- It joins a drone's motor to its arm and encloses the motor's speed controller.
- Datum: rotor axis on the tray's underside; x outward along the arm, z up.
- Below: a clamp's flat saddle, 36 mm wide from x = -45 to 44, with M4 threads at (-38, ±13) and (32, ±13).
- Above: the motor's lid, x = -90 to 44 and 58 mm wide, with M3 threads at (-62, ±25.5) and (38, ±25.5), screwed from below.
- The controller hangs 10 mm down from the lid, from x = -85 to -26, 40 mm wide. M4 heads 2.2 mm high must pass under it.
- Leads rise through the saddle at (8, 0) in a grommet for a 16 mm hole.
- Loads: 214 N of upward thrust on the rotor axis and 8 N m of torque.
- Outdoors, in the rotor's wash. 360 needed yearly.

All the thrust passes through this tray, from the lid's screws at its edges to the saddle's screws nearer the middle. The front pair of lid screws takes 62 % of it, about 66 N each, some 14 mm from the nearest saddle screw. On a 20 mm strip of the 2.5 mm floor that gives about 44 MPa, which is easy for 6061.

I mill it from solid. The pocket, bosses and holes then come from the same machining, with no tool to pay for.

The depth is 15 mm: 2.5 of floor, 2.5 for the screw heads and 10 for the controller. Walls are 2.5 mm and thicken round the four lid screws, which run the full height.

Shallow slanted flutes, 0.6 mm deep, add about a quarter to the side walls' cooling area and leave 1.9 mm behind them, but 1.2 mm where they pass the rear lid screws' holes. A 2.5 mm hole at x = -80, beyond the saddle, drains water.

The model, in FreeCAD:

```python
"""Controller tray."""

import math

import FreeCAD as App
import Part
from FreeCAD import Vector

CLEAR = {2.2: 2.6, 3: 3.4, 4: 4.5}  # clearance holes


def corners(x, y):
    return [(-x, -y), (x, -y), (x, y), (-x, y)]


POD_TO = 44
TRAY_SCREWS = [(x - 3, y) for x, y in corners(35, 13)]
POD_LEAD_X = 8
POD_LEAD_D = 16
TRAY_FROM, TRAY_W, TRAY_H, TRAY_WALL, TRAY_R, TRAY_BOSS_R = -90, 58, 15, 2.5, 3, 4
TRAY_FLUTES, TRAY_FLUTE_PITCH, TRAY_FLUTE, TRAY_FLUTE_ANGLE = 29, 4, (13, 1.6, 0.6), 55
LID_SCREWS = [(x, y) for x in (-62, 38) for y in (-25.5, 25.5)]
DRAIN_X, DRAIN_D = -80, 2.5


def rounded(points, radii, z):
    """A face with square corners, each rounded to its own radius."""
    points = [Vector(x, y, z) for x, y in points]
    arcs = []
    for i, (p, r) in enumerate(zip(points, radii)):
        u = (points[i - 1] - p).normalize()
        v = (points[(i + 1) % len(points)] - p).normalize()
        middle = p + (u + v) * (r * (1 - math.sqrt(0.5)))
        arcs.append((p + u * r, middle, p + v * r))
    edges = []
    for i, (start, middle, end) in enumerate(arcs):
        edges.append(Part.Arc(start, middle, end).toShape())
        edges.append(Part.makeLine(end, arcs[(i + 1) % len(arcs)][0]))
    return Part.Face(Part.Wire(edges))


def tray_plan(z):
    y = TRAY_W / 2
    return rounded([(TRAY_FROM, -y), (POD_TO, -y), (POD_TO, y), (TRAY_FROM, y)], [TRAY_R] * 4, z)


def tray_room(z):
    """The walls step in round the lid's screws."""
    (x0, y), (x1, _) = LID_SCREWS[1], LID_SCREWS[3]
    wall, boss = TRAY_W / 2 - TRAY_WALL, y - TRAY_BOSS_R
    half = [(POD_TO - TRAY_WALL, boss), (x1 - TRAY_BOSS_R, boss), (x1 - TRAY_BOSS_R, wall), (x0 + TRAY_BOSS_R, wall), (x0 + TRAY_BOSS_R, boss),
            (x0 - TRAY_BOSS_R, boss), (x0 - TRAY_BOSS_R, wall), (TRAY_FROM + TRAY_WALL, wall)]
    points = half + [(x, -y) for x, y in reversed(half)]
    radii = [3.3 if abs(y) > wall - 0.1 or x > x1 else 1.5 for x, y in points]
    return rounded(points, radii, z)


def flute(y):
    """A slanted slot, centred on the y axis."""
    length, width, _ = TRAY_FLUTE
    a = math.radians(TRAY_FLUTE_ANGLE)
    along, across = Vector(math.cos(a), 0, math.sin(a)), Vector(-math.sin(a), 0, math.cos(a))
    r = width / 2
    end, side, c = along * (length / 2 - r), across * r, Vector(0, y, 0)
    return Part.Face(Part.Wire([
        Part.makeLine(c - end - side, c + end - side),
        Part.Arc(c + end - side, c + end + along * r, c + end + side).toShape(),
        Part.makeLine(c + end + side, c - end + side),
        Part.Arc(c - end + side, c - end - along * r, c - end - side).toShape(),
    ]))


length, width, depth = TRAY_FLUTE
tray = tray_plan(0).extrude(Vector(0, 0, TRAY_H))
tray = tray.cut(tray_room(TRAY_WALL).extrude(Vector(0, 0, TRAY_H)))

cuts = []
for s in (-1, 1):  # cooling flutes
    slot = flute(s * (TRAY_W / 2 - depth)).extrude(Vector(0, s * (depth + 1), 0))
    for i in range(TRAY_FLUTES):
        x = (TRAY_FROM + POD_TO) / 2 + (i - (TRAY_FLUTES - 1) / 2) * TRAY_FLUTE_PITCH
        cuts.append(slot.translated(Vector(x, 0, TRAY_H / 2)))
for places, d in ((TRAY_SCREWS, CLEAR[4]), (LID_SCREWS, CLEAR[3]), ([(POD_LEAD_X, 0)], POD_LEAD_D), ([(DRAIN_X, 0)], DRAIN_D)):
    for x, y in places:
        cuts.append(Part.makeCylinder(d / 2, TRAY_H + 2, Vector(x, y, -1)))

result = tray.cut(cuts)
Part.show(result)
```
